The operating rules of a forming machine must hang where a user stands, on the clear acrylic guard beside the right front door. Design the sign's plate. Dark lettering is added later and needs a field of 260 × 200 mm.

The guard's flat part is 288 mm wide, from its free edge to the start of a bend. Hinges take up the heights below 505 mm and above 1,435 mm from the floor. The guard shouldn't be drilled for a sign. People brush past it and wipe it down. It carries no load but its own weight. Two a year.

The lettering field plus a 10 mm border makes the plate 280 × 220 mm. That fits the 288 mm flat, and the height between the hinges is ample.

I use white acrylic. Dark letters read well on it, it needs no paint, and it expands with heat just as the guard behind it does, so a glued joint isn't strained. At 2 mm thick it weighs about 0.15 kg, which glue carries easily, and it stands out little from the guard.

Corners have a 3 mm radius, so that they don't catch a sleeve or a cloth. Laser cutting gives the outline in one pass and needs no tool, which suits two a year. The plate has no holes.

CAD program (CadQuery, mm):

```python
"""Placard."""

import cadquery as cq

PLACARD = (280, 220)
SIGN_T, SIGN_R = 2, 3


def flat_plate(width, depth, thickness, radius):
    return cq.Workplane("XY").rect(width, depth).extrude(thickness).edges("|Z").fillet(radius)


result = flat_plate(*PLACARD, SIGN_T, SIGN_R)
```
